Ten small nozzles a year are needed for a nitrogen attitude unit, two in each. Each must turn 6.5 g/s at 5.8 bar absolute and room temperature into about 3 N of thrust in open air. Take as datum the point where the nozzle's axis crosses its holder's swing axis, at 38°. The holder's socket is 12.1 mm across and 5.5 mm deep from there, and gas enters through its floor well off centre, between about 1 and 6 mm to one side of the nozzle's axis. The joint is permanent and must be tight. Students push the nozzle round with a finger, and may knock it with 50 N.

The flow fixes the throat: 2.5 mm passes 6.5 g/s at 5.8 bar absolute. A 3 mm exit gives an area ratio of 1.44, which lets the gas down to the air's pressure, and a 1.5 mm long bell keeps the half angle under 10°.

The gas arrives off centre, so a plain 3.5 mm bore would meet only a sliver of the opening. I open the inlet to 10 mm and let it narrow over 4.5 mm. Outside, the piece is a plain 12 mm round, 0.05 mm clear of the socket on each side for brazing. It stands 14.5 mm out from the datum, enough for a fingertip, and the thick wall makes light of a 50 N knock. It is turned from 316 bar: outside, bore and inlet in one chucking, throat and bell in the second.

CAD program (FreeCAD, mm):

```python
"""Side nozzle."""

import math
import FreeCAD as App
import Part
from FreeCAD import Vector

EDGE = 0.3
SMALL_EDGE = 0.2
HSS_POINT = 118
NOZZLE_BORE, THROAT_D, THROAT_L, EXIT_D, BELL_L = 3.5, 2.5, 1, 3, 1.5
NOZZLE_D = 12
NOZZLE_OUT = 14.5
NOZZLE_IN, INLET_D, INLET_L = 5.5, 10, 4.5


def tan(angle):
    return math.tan(math.radians(angle))


def half_section(outside, inside):
    """Half the section of a turned piece. Corners are (diameter, z) or (diameter, z, chamfer), in rising order."""
    corners = outside + inside[::-1]
    points = [Vector(d / 2, 0, z) for d, z, *_ in corners]
    profile = []
    for i, (d, z, *edge) in enumerate(corners):
        point = points[i]
        if edge:
            for neighbour in (points[i - 1], points[(i + 1) % len(points)]):
                profile.append(point + (neighbour - point).normalize() * edge[0])
        else:
            profile.append(point)
    return Part.Face(Part.makePolygon(profile + [profile[0]]))


def nozzle_inside(mouth):
    """From the end of the bore, through the throat, to the mouth."""
    throat = mouth - BELL_L - THROAT_L
    return [(NOZZLE_BORE, throat - (NOZZLE_BORE - THROAT_D) / 2 / tan(HSS_POINT / 2)), (THROAT_D, throat), (THROAT_D, mouth - BELL_L), (EXIT_D, mouth)]


SIDE_NOZZLE_OUTSIDE = [(NOZZLE_D, -NOZZLE_IN, EDGE), (NOZZLE_D, NOZZLE_OUT, SMALL_EDGE)]
SIDE_NOZZLE_INSIDE = [(INLET_D, -NOZZLE_IN), (NOZZLE_BORE, INLET_L - NOZZLE_IN), *nozzle_inside(NOZZLE_OUT)]

nozzle = half_section(SIDE_NOZZLE_OUTSIDE, SIDE_NOZZLE_INSIDE).revolve(Vector(0, 0, 0), Vector(0, 0, 1), 360)

result = nozzle
Part.show(result)
```
